A bar across the rotor head of a model helicopter carries a paddle at each end and steadies the rotor. From the bar's middle, it turns in nylon lugs reamed 4.1 mm, the outermost ending 24 mm out. A control arm, bored 4.03 mm, sits on the middle and has an M3 set screw 7 mm to each side; the bar must neither turn nor slide in it. The paddles start 215 mm out and have M4 threads 15 mm deep. Each weighs about 26 g, and at 1,590 rpm pulls outward with 190 N and lifts up to 5 N at 265 mm. It flies in rain and exhaust oil, and owners straighten or replace it after a tip-over. Volume: 500 a year.

A 4 mm bar fits the lugs and the paddles' M4 threads without a step, so plain 304 stainless wire will do, cut to 458 mm. It needs no coating.

Lift bends it most at the outer lug: 5 N x 241 mm = 1.2 N m, or about 190 MPa, before the paddles' outward pull straightens it again. The pull itself is only 190 / 8.78 = 22 MPa on the thread.

Both ends are threaded for 16 mm. The paddle uses 14 mm and the rest lets the builder set both paddles to the same distance.

On a round bar a set screw slips. A notch 0.3 mm deep and 4 mm long is therefore ground under each screw, 7 mm either side of the middle. Its flat stops the bar from turning, and its ends stop it from sliding if one paddle pulls harder. Both notches face the same way, so the arm's screws are reached from one side.

The part in CadQuery (millimetres):

```python
"""Flybar, along Z from one end; its middle, from which the brief measures, lies at z = 229."""

import cadquery as cq

SIDES = (-1, 1)
FLAT_DEPTH, FLAT_LENGTH = 0.3, 4  # of the notch in a shaft that takes a set screw
OPERATING_SCREW_Y = 7
FLYBAR_D = 4
PADDLE_ROOT = 215
PADDLE_THREAD = 14


def notch(d, z):
    """What is ground out of a shaft under a set screw on its +X side; the ends keep the screw from sliding along."""
    return (
        cq.Workplane("XY", origin=(d / 2 - FLAT_DEPTH, 0, z))
        .box(d / 2 + FLAT_DEPTH, 2 * d, FLAT_LENGTH, centered=(False, True, True))
    )


FLYBAR_LENGTH = 2 * (PADDLE_ROOT + PADDLE_THREAD)

bar = cq.Workplane("XY").circle(FLYBAR_D / 2).extrude(FLYBAR_LENGTH)
for s in SIDES:
    bar = bar.cut(notch(FLYBAR_D, FLYBAR_LENGTH / 2 + s * OPERATING_SCREW_Y))

result = bar
```
